Round a lidar's dome at the rear of a robot's base, a gap has to be hidden, so that nobody looks in on the electronics. The lidar has a 42 mm round neck, 27 mm high, between its square body and the foot of its 42 mm dome; concentric with it, the deck, 2.6 mm thick, has a 54.2 mm hole, whose upper edge lies about 3 mm above the dome's foot on one side and about 11.6 mm on the other. Nothing may rise past the dome's foot into its view, the piece comes from above when deck and lidar are already in place, it carries no load, and each of 60 robots a year takes one.

It must pass over the dome and through the hole, so it is a ring with a straight outside. Its inside is 42.2 mm, which slips over the dome and leaves 0.1 mm for glue on the neck. Its outside is 53 mm. Seen from above, that leaves 0.6 mm all round to the deck's hole, so the lidar and the deck don't touch through it.

It is 26 mm long on the 27 mm neck and ends there level with the dome's foot, out of its view. From a rim 1.4 mm wide, its top falls away from the dome, 4 mm down to the foot of a lip.

Without the lip, the ring would hide the gap only from straight above. The deck's underside lies about 0.4 mm above the dome's foot on the low side and 9 mm on the high side, so whoever looks across the dome, 60 degrees down, would see in under the deck through a slit of about 3 mm and 7 mm. The lip is 1.5 mm thick and 53 mm outside, and rises to about 1 mm below the hole's upper edge all round: about 2 mm above the dome's foot on the low side, and 10.6 mm on the high side. It overlaps the deck's edge by about 1.6 mm, which shuts the slit.

There it covers only the deck's edge, and takes nothing from the lidar's view. From the middle of the dome's foot, the deck's edge ends the view at 6.3 degrees on the low side and 23.2 on the high side, and the lip reaches 4.4 and 23.0. On the high side the base's cover, just behind the deck's edge, stands nearly 3 mm higher still.

The deck runs nearly level past the dome's middle and then climbs toward the robot's rear, and the lip's top follows it. So the ring is glued on with its high side to the rear, and turned until the lip runs evenly below the deck's edge.

At 60 a year a mould would not pay. I sinter it in PA12 and paint it black. Sintering can be out by 0.3 mm, more than the 0.2 mm of play on the neck, so the bore stays unpainted and is sanded until it slides freely over a 42 mm gauge, before it goes near the dome.

CAD program (CadQuery, mm):

```python
"""Lidar bezel. The ring round the rear dome, which lies low in the deck; z = 0 is the dome's foot."""

import cadquery as cq

DOME_D = 42
BEZEL_D = 53
LIP_T = 1.5
LIP_EDGE = [(-30, 2), (5.7, 1.4), (19.7, 10.7), (30, 10.5)]  # y, z: the lip's top, about 1 below the edge of the deck's hole; +y is the robot's rear
LIP_R = 10  # at the two inner corners of the lip's top


ring = (
    cq.Workplane("XZ")
    .polyline([
        (DOME_D / 2 + 0.1, -26),
        (BEZEL_D / 2, -26),
        (BEZEL_D / 2, 12),
        (BEZEL_D / 2 - LIP_T, 12),
        (BEZEL_D / 2 - LIP_T, -4),
        (DOME_D / 2 + 1.5, 0),
        (DOME_D / 2 + 0.1, 0),
    ])
    .close()
    .revolve(360, (0, 0), (0, 1))
)

# all above the lip's top
above = (
    cq.Workplane("YZ", origin=(-30, 0, 0))
    .polyline([*LIP_EDGE, (30, 20), (-30, 20)])
    .close()
    .extrude(60)
    .edges(cq.selectors.BoxSelector((-1, 5, 1), (1, 20, 11)))
    .fillet(LIP_R)
)

result = ring.cut(above)
```
